- Floor of a top-heavy service robot's base. It carries a 10.5 kg battery and the power units, and every kilo down here helps against tipping.
- Datum: robot's centre, y to the rear. The top face is 54 mm above the ground. Contacts 10 mm high hang underneath and must clear the ground by 30 mm.
- Hangs from 12 mm thick walls, centred on their screws, by M6 at x = ±190, y = -216, -125, -35, 55, 150, and at x = ±50, y = 198.
- Battery: M5 from below at x = ±150, y = 16 and 166.
- M4 threads for units: (-172, -138), (-78, -138), (-168, -220), (-82, -220), (90, -126), (160, -126), (78, -180), (172, -180), (82, -232), (168, -232); contacts (±50, -70), with a 12 mm lead hole at (20, -70).
- M3 for a board: x = ±55, y = -200 and -120.
- A front cover bears on the edge at y = -274, with M3 at x = ±120.
- Ahead of y = -240, wheel arches stand at x = ±164.5.
- 50 a year.

Weight is welcome here, so steel beats aluminium: 184,000 mm² × 10 mm × 7.85 g/cm³ is about 14 kg, against 5 kg. Ground clearance would allow 14 mm of thickness. I take 10 mm, which leaves the contacts 34 mm above the ground and still gives the front edge room for its M3 threads.

The outline is cut by laser from S235 and painted. Holes under 10 mm are drilled in a jig afterwards and tapped where needed, since small laser-cut holes in plate this thick are too rough for threads.

The plate is 392 mm wide, to reach under both walls. In front it steps in to 323 mm, which leaves 3 mm to each wheel arch. The rear corners have 20 mm radii. The two M3 threads for the front cover run 8 mm into the edge at half the thickness.

The part in CadQuery (millimetres):

```python
"""Belly plate. z = 0 is its underside, 44 mm above the ground."""

import cadquery as cq

AXLE_Y = -240
PITCH = {2: 0.4, 2.5: 0.45, 3: 0.5, 4: 0.7, 5: 0.8, 6: 1, 8: 1.25}
CLEAR = {2: 2.4, 2.5: 2.9, 3: 3.4, 4: 4.5, 5: 5.5, 6: 6.6, 8: 9}
BASE_HW = 211
RIM_W = 46.5
BELLY_Z = 44
BELLY_T = 10
WALL_X = 184
WALL_T = 12
CROSS_Y = 198
NOSE_SCREWS = [(x, BELLY_Z + BELLY_T / 2) for x in (-120, 120)]  # of the front cover: x, and height above the ground


def moved(points, centre):
    return [(u + centre[0], v + centre[1]) for u, v in points]


def both(points):
    """The points and their mirror images in the first coordinate."""
    return [(s * u, v) for s in (1, -1) for u, v in points]


WALL_FRONT, WALL_MID = AXLE_Y - 34, WALL_X + WALL_T / 2
WALL_SCREWS, CROSS_SCREWS = (AXLE_Y - 8, AXLE_Y + 24, -125, -35, 55, 150), (-140, -50, 50, 140)
BELLY_SCREWS = both([(WALL_MID, y) for y in WALL_SCREWS[1:]]) + [(x, CROSS_Y) for x in CROSS_SCREWS[1:3]]
BATTERY_Y = 91
BATTERY_SCREWS = both([(150, -75), (150, 75)])
POWER_BOARD_Y = AXLE_Y + 80
POWER_BOARD_SCREWS = both([(55, -40), (55, 40)])
BELLY_UNITS = {"Wheel drive": ((-125, AXLE_Y + 102), (84, 70, 30)), "Base controller": ((-125, AXLE_Y + 20), (76, 60, 24)), "Contactor": ((125, AXLE_Y + 114), (60, 44, 52)),
               "Safety relay": ((125, AXLE_Y + 60), (84, 40, 46)), "Brake resistor": ((125, AXLE_Y + 8), (76, 36, 20))}
CHARGER_Y, CHARGER, CHARGER_LEAD_X = -70, (90, 40, 10), 20


def lugs(size):
    return both([(size[0] / 2 + 5, 0)])


def make_belly_plate():
    hw, back = WALL_X + WALL_T, CROSS_Y + WALL_T / 2
    nose_hw = BASE_HW - RIM_W - 3
    half = [(nose_hw, WALL_FRONT), (nose_hw, AXLE_Y + 4), (hw, AXLE_Y + 4), (hw, back)]
    unit_screws = [p for at, size in BELLY_UNITS.values() for p in moved(lugs(size), at)]

    plate = (
        cq.Workplane("XY")
        .polyline(half + [(-x, y) for x, y in half[::-1]])
        .close()
        .extrude(BELLY_T)
        .edges("|Z").edges("not >Y").fillet(5)
        .edges("|Z").edges(">Y").fillet(20)
    )
    plate = (
        plate.faces(">Z").workplane(origin=(0, 0, 0))
        .pushPoints(BELLY_SCREWS).hole(CLEAR[6])
        .pushPoints([(CHARGER_LEAD_X, CHARGER_Y)]).hole(12)
        .pushPoints(moved(BATTERY_SCREWS, (0, BATTERY_Y))).hole(CLEAR[5])
        .pushPoints(unit_screws + moved(lugs(CHARGER), (0, CHARGER_Y))).hole(4)
        .pushPoints(moved(POWER_BOARD_SCREWS, (0, POWER_BOARD_Y))).hole(3)
    )

    # A blind M3 thread, 8 deep; its tap drill goes three pitches further.
    nose_screws = moved(NOSE_SCREWS, (0, -BELLY_Z))
    return (
        plate.copyWorkplane(cq.Workplane("XZ", origin=(0, WALL_FRONT, 0)))
        .pushPoints(nose_screws).hole(3, 8)
        .pushPoints(nose_screws).hole(3 - PITCH[3], 8 + 3 * PITCH[3])
    )


result = make_belly_plate()
```
